A welding positioner's tilting head hangs between two uprights. The left upright is a 5 mm steel channel, too thin on its own to hold the pivot pin. Design the piece that backs it up on the inside.

Datum: the pivot axis, x to the rear, y up. The pin is 25 mm across, and three M6 screws on a 24 mm radius hold it from outside, the first straight above the axis. They reach 10 mm in from the upright's outer face. A 20 mm tie bar, held by an M8 screw, butts against your piece at (-28, -83), 5 mm inside the upright's inner face.

The upright's web is flat from x = -80 to 95. Its top is at y = 83, with 50 mm corner radii. The pin brings up to 2.4 kN downward, 8.5 mm inboard of the bar's end. Indoor workshop, spatter and dust. 400 a year.

The tie bar's position leaves 5 mm of depth, so this is a flat 5 mm S235 plate, laser cut and welded to the upright. Together they give the pin a 10 mm seat and each M6 screw 10 mm of thread. The upright alone would give 5 mm, less than one screw diameter.

The plate runs from x = -79 to 94, which keeps it 1 mm off the start of each bend, so it lies flat on the web. Its top is at y = 81 with 45 mm corners, inside the upright's outline. It ends at y = -104, 11 mm below the tie bar's edge, so the whole end of the bar has metal behind it.

The tie hole is 9 mm, clearance for M8. The pin's seat and the three threads are cut through both plates after welding, because heat would pull separately cut holes out of line.

The model, in build123d:

```python
"""Left doubler."""

import math
from build123d import *

TILT_BACK, TILT_FORWARD = -45, 90
PLATE = 5
UPRIGHT_FRONT = -90
UPRIGHT_REAR = 105
DOUBLER_INSET, DOUBLER_TOP, DOUBLER_R, DOUBLER_FOOT = 11, 81, 45, -104
TIE_SCREW = 8
TIE_BARS = [(-28, -83), (-64, -247), (79, -247)]
CLEARANCE = {3: 3.4, 4: 4.5, 5: 5.5, 6: 6.6, 8: 9, 10: 11}  # ISO 273, medium
PIVOT_D = 25
PIVOT_SCREW, PIVOT_SCREW_R = 6, 24
CLAMP_R, CLAMP_SLOT, CLAMP_STUD = 66, 17, 16
SLOT_SHORT = math.degrees((CLAMP_SLOT - CLAMP_STUD) / 2 / CLAMP_R)  # for the tilt clamp's slot, which only the right upright and its doubler have


def polar(radius, degrees):
    return radius * math.cos(math.radians(degrees)), radius * math.sin(math.radians(degrees))


def ring_of(radius, count, start=0):
    return [polar(radius, start + 360 * k / count) for k in range(count)]


PIVOT_SCREWS = ring_of(PIVOT_SCREW_R, 3, 90)


def rounded(corners):
    """A flat outline from (x, y, radius) corners."""
    with BuildSketch() as outline:
        Polygon(*[(x, y) for x, y, _ in corners], align=None)
        for x, y, radius in corners:
            if radius:
                fillet(outline.vertices().sort_by_distance((x, y, 0))[0], radius)
    return outline.sketch


def clamp_slot(wide=CLAMP_SLOT):
    with BuildSketch() as slot:
        SlotArc(CenterArc((0, 0), CLAMP_R, TILT_BACK + SLOT_SHORT, TILT_FORWARD - TILT_BACK - 2 * SLOT_SHORT, mode=Mode.PRIVATE), wide)
    return slot.sketch


def pivot_holes():
    """The pin's seat and its three threads, cut through upright and doubler after welding; each screw holds by 10 mm in the two."""
    with BuildSketch() as holes:
        Circle(PIVOT_D / 2)
        with Locations(*PIVOT_SCREWS):
            Circle(PIVOT_SCREW / 2)
    return holes.sketch


def doubler_flat(right):
    front, rear = UPRIGHT_FRONT + DOUBLER_INSET, UPRIGHT_REAR - DOUBLER_INSET
    with BuildSketch() as flat:
        add(rounded([(front, DOUBLER_FOOT, 2), (rear, DOUBLER_FOOT, 2), (rear, DOUBLER_TOP, DOUBLER_R), (front, DOUBLER_TOP, DOUBLER_R)]))
        with Locations(TIE_BARS[0]):
            Circle(CLEARANCE[TIE_SCREW] / 2, mode=Mode.SUBTRACT)
        if right:
            add(clamp_slot(), mode=Mode.SUBTRACT)
    return flat.sketch


right = False

with BuildPart() as plate:
    extrude(doubler_flat(right), PLATE)
    extrude(pivot_holes(), PLATE, mode=Mode.SUBTRACT)

result = plate.part
```
